- Needed: 100,000 a year, black, for the front of a 1U server bezel. It guards the drives while air and lamp light pass.
- Datum, mm: x from the middle, y back from the bezel's flat front, z up from its underside.
- Fits flush in a fascia 1.6 thick, whose opening starts at z 19.8, climbs 18° from x ±156 to ±196 and is open at the top. The face leans back 35° above z 17. Top at z 41, rack ears at y 29.
- M3 screws from behind: bosses at x ±62 and ±132, z 13.5, y 13, joined by a rib; end-block ears at x ±203.5, z 33, y 22.9.
- A key holder with a 1.6 base goes under the screws at x -62 and -132, and must not carry their clamp load.
- Lamps at y 30, z 24.5 to 33.5, x 18–44, 62–128 and 146–156 on both sides; visible straight on and from 30° above.
- At least 40 cm² open.
- A 10 N finger push sags any bar under 1 mm.

The view from above decides the shape. A top wall reaching to the front would hide the lamps, so the rail stands at the back, from y 22.5 to 29, and four struts lean back to it. The struts are 11 to 12 mm wide and sit at x ±51.5 and ±137.5, between the lamp groups.

A thick rail would eat into that view, so it is only about 1.9 mm. In zinc, 10 N in its 92 mm middle bay sags it 0.5 mm at most; in plastic it would be many times that. So it is a zinc die casting, painted black, with bare seats at the screws.

A flange laps 2.3 mm behind the fascia's edge, so no light shows through the seam. Six ears reach the screws. The two inner holes are round and place the part; the outer ones are slotted by 0.5 mm, because two long castings never match exactly. Sleeves 1.6 mm high on the lower ears carry the screws' load past the key holder.

The model, in CadQuery:

```python
"""Grille. Sill, four struts and top rail, flush with the fascia; a flange laps behind the seam, and six ears are screwed to the fascia's bosses."""

from math import cos, radians, tan
import cadquery as cq

LENGTH = 450
HEIGHT = 41
DEPTH = 29
WALL = 1.6
KNEE_X, KNEE_R, SWEEP = 156, 70, 13  # where the ends begin to sweep back, and their angle
CREASE_Z, CREASE_R, LEAN = 17, 3.5, 35  # above the crease the face leans back
CORNER_R = 0.8
ROOT_R = 0.4
SEAM_X, SEAM_Z, SEAM_R = 196, 19.8, 5
DRAFT = 1
SEAM_DRAFT = 0.5
CORE_DRAFT = 1.5
LONG_PLAY = 0.4
SCREW_Y = 25
BOSS_XS = (-132, -62, 62, 132)
BOSS_Z = 13.5
BOSS_Y = 13
TIE_IN, TIE_Z = 21.5, 33  # a boss at each end, whose screw holds grille and end block from behind
BOLT_HOLE_D = 3.2
STRUT_XS, STRUT_W, STRUT_T, BROW_R = (-137.5, -51.5, 51.5, 137.5), 11.2, 2.2, 3
RAIL_T, RAIL_Y = 2, 22.5
WINDOW_X, SILL_Z, WINDOW_R, WINDOW_EDGE_R = 190.5, 23, 2, 0.7
FLANGE_GAP, FLANGE_BACK, LAP = 0.25, 3.7, 2.3  # flange behind the fascia
EAR_W, EAR_T, EAR_R, ROOT_T, SLEEVE_D, SLACK = 12, 2.2, 4.2, 3, 5.4, 0.5  # screw ears; SLACK lengthens the outer holes
PLASTIC_T = 1.6
STRIP_Y = 20.7
HALF = LENGTH / 2
SLOPE, RAKE = tan(radians(LEAN)), tan(radians(SWEEP))
CLIMB = RAKE / SLOPE  # of the crease, seen from the front
HOLDER_Y, HOLDER_BACK = BOSS_Y + EAR_T, BOSS_Y + EAR_T + PLASTIC_T
TIE_X, TIE_Y, TIE_BACK = HALF - TIE_IN, STRIP_Y + EAR_T, STRIP_Y + 2 * EAR_T
BOSSES = [(-TIE_X, TIE_Z, STRIP_Y, TIE_BACK), *[(x, BOSS_Z, BOSS_Y, HOLDER_BACK) for x in BOSS_XS], (TIE_X, TIE_Z, STRIP_Y, TIE_BACK)]  # x, z, top, screw's seat


def outline(*corners):
    """A polygon through (u, v) corners; a third number rounds that corner."""
    wire = cq.Wire.makePolygon([cq.Vector(*corner[:2]) for corner in corners], close=True)
    for u, v, *radius in corners:
        if radius:
            corner = min(wire.Vertices(), key=lambda p: (p.Center() - cq.Vector(u, v)).Length)
            wire = wire.fillet2D(radius[0], [corner])
    return cq.Sketch().face(wire)


def patch(x0, x1, z0, z1, *radius):
    return outline((x0, z0, *radius), (x1, z0, *radius), (x1, z1, *radius), (x0, z1, *radius))


def pull(view, y0, y1, draft):
    """Extrudes a front view from depth y0 to y1, narrowing by the draft."""
    return cq.Workplane("XZ", origin=(0, y0, 0)).placeSketch(view).extrude(y0 - y1, taper=draft)


def across(view):
    """Extrudes a side view (y, z) over the whole length."""
    return cq.Workplane("YZ", origin=(-HALF, 0, 0)).placeSketch(view).extrude(LENGTH)


def wall_z(y, inset):
    """Height of the drafted bottom wall's outside (inset 0) or inside at depth y."""
    return inset + (SCREW_Y - y) * tan(radians(CORE_DRAFT)) if inset else (DEPTH - y) * tan(radians(DRAFT))


def slope_y(z, inset=0):
    return (z - CREASE_Z) * SLOPE + inset / cos(radians(LEAN))


def section(inset, top):
    """Side view of the middle, inset behind the face and by top under the upper face."""
    crease = CREASE_Z - inset * tan(radians(LEAN / 2))
    brow, back = HEIGHT - wall_z(slope_y(HEIGHT - top, inset), top), DEPTH + 5
    return outline((inset, 0), (back, 0), (back, HEIGHT - wall_z(back, top)), (slope_y(brow, inset), brow, BROW_R - top),
                   (inset, crease, max(CREASE_R - inset, CORNER_R)))


def opening(half, sill, radius):
    """Front view of a trough that follows the crease, open at the top."""
    side = [(KNEE_X, sill, KNEE_R / 2), (half, sill + (half - KNEE_X) * CLIMB, radius), (half, HEIGHT + 5)]
    return outline(*side, *[(-x, *rest) for x, *rest in reversed(side)])


def room(x0, x1, z0, z1, y):
    """A drafted room from the front to depth y, where it has the given size."""
    spread = y * tan(radians(CORE_DRAFT))
    view = patch(x0 - spread, x1 + spread, z0 - spread, z1 + spread)
    return pull(view, 0, y, CORE_DRAFT).faces(">Y").edges().fillet(ROOT_R)


def ear_rooms():
    """The room in front of the grille's ears, where the fascia's spine and bosses stand."""
    rooms = room(SEAM_X + WALL, HALF, SILL_Z, HEIGHT, TIE_Y)
    for x in BOSS_XS[2:]:
        rooms = rooms.union(room(x - EAR_W, x + EAR_W, 0, SEAM_Z - LAP, BOSS_Y))
    return rooms.mirror("YZ", union=True)


def bolt_hole(x, z, d):
    """Round at the two inner screws, which place the grille; a short slot further out."""
    place = cq.Sketch().push([(x, z)])
    return place.slot(SLACK, d) if abs(x) > BOSS_XS[2] else place.circle(d / 2)


def window(x0, x1):
    """Front view of a window between two struts, open at the top."""
    return outline((x0, SILL_Z, WINDOW_R), (x1, SILL_Z, WINDOW_R), (x1, HEIGHT + 5), (x0, HEIGHT + 5))


inner, outer = STRUT_XS[2:]
end_window = outline(
    (outer + STRUT_W / 2, SILL_Z, WINDOW_R),
    (KNEE_X, SILL_Z, KNEE_R / 2),
    (WINDOW_X, SILL_Z + (WINDOW_X - KNEE_X) * CLIMB, WINDOW_R),
    (WINDOW_X, HEIGHT + 5),
    (outer + STRUT_W / 2, HEIGHT + 5),
)
windows = (
    pull(end_window, 0, RAIL_Y, DRAFT)
    .union(pull(window(inner + STRUT_W / 2, outer - STRUT_W / 2), 0, RAIL_Y, DRAFT))
    .mirror("YZ", union=True)
    .union(pull(window(-inner + STRUT_W / 2, inner - STRUT_W / 2), 0, RAIL_Y, DRAFT))
)
body = across(section(0, 0))
face = body.shells().val()
root, neck, low, out = SEAM_X + WALL - ROOT_T, TIE_Z - 0.5, TIE_Z - EAR_R, TIE_X + EAR_R


def on_rim(edge):
    """Whether the edge lies between a window and the outer face."""
    middle = cq.Vertex.makeVertex(*edge.positionAt(0.5).toTuple())
    return middle.distance(face) < 0.01 and middle.distance(windows.val()) < 1


grille = (
    pull(opening(SEAM_X - LONG_PLAY, SEAM_Z, SEAM_R), DEPTH, -1, SEAM_DRAFT)
    .intersect(body)
    .cut(across(section(STRUT_T, RAIL_T)))
    .cut(windows)
)
grille = grille.edges().filter(lambda e: abs(e.Center().y - RAIL_Y) < 0.01 and e.Length() < 2 * RAIL_T).fillet(WINDOW_R)
grille = grille.edges().filter(on_rim).fillet(WINDOW_EDGE_R)

flange = (
    pull(opening(SEAM_X + LAP, SEAM_Z - LAP, SEAM_R), 0, DEPTH, DRAFT)
    .cut(pull(patch(-HALF, HALF, HEIGHT - 2 * WALL, 2 * HEIGHT), 0, DEPTH, -DRAFT))
    .cut(pull(opening(SEAM_X - LAP, SEAM_Z + WALL, SEAM_R - LAP), 0, DEPTH, -DRAFT))
    .intersect(across(section(WALL + FLANGE_GAP, WALL)))
    .cut(across(section(FLANGE_BACK, RAIL_T)))
)

# ears reach from the sill over the spine, and from the rail's ends over the end blocks
ears = pull(
    outline((root, neck, 1), (SEAM_X + LAP, neck), (TIE_X - 2, low, EAR_R), (out, low, EAR_R), (out, HEIGHT), (root, HEIGHT)),
    TIE_BACK, 0, -DRAFT,
)
for x in BOSS_XS[2:]:
    ears = ears.union(pull(patch(x - EAR_W / 2, x + EAR_W / 2, BOSS_Z - EAR_R, SEAM_Z - LAP + ROOT_T, 1), HOLDER_Y, 0, -DRAFT))
ears = ears.mirror("YZ", union=True).intersect(across(section(STRUT_T, RAIL_T)))

grille = grille.union(flange).union(ears).cut(ear_rooms())
for x in BOSS_XS:  # sleeves take the screws' load past the key holder
    grille = grille.union(pull(cq.Sketch().push([(x, BOSS_Z)]).circle(SLEEVE_D / 2), HOLDER_Y, HOLDER_BACK, DRAFT))
for x, z, top, seat in BOSSES:
    grille = grille.cut(pull(bolt_hole(x, z, BOLT_HOLE_D), top, seat, -DRAFT))

result = grille
```
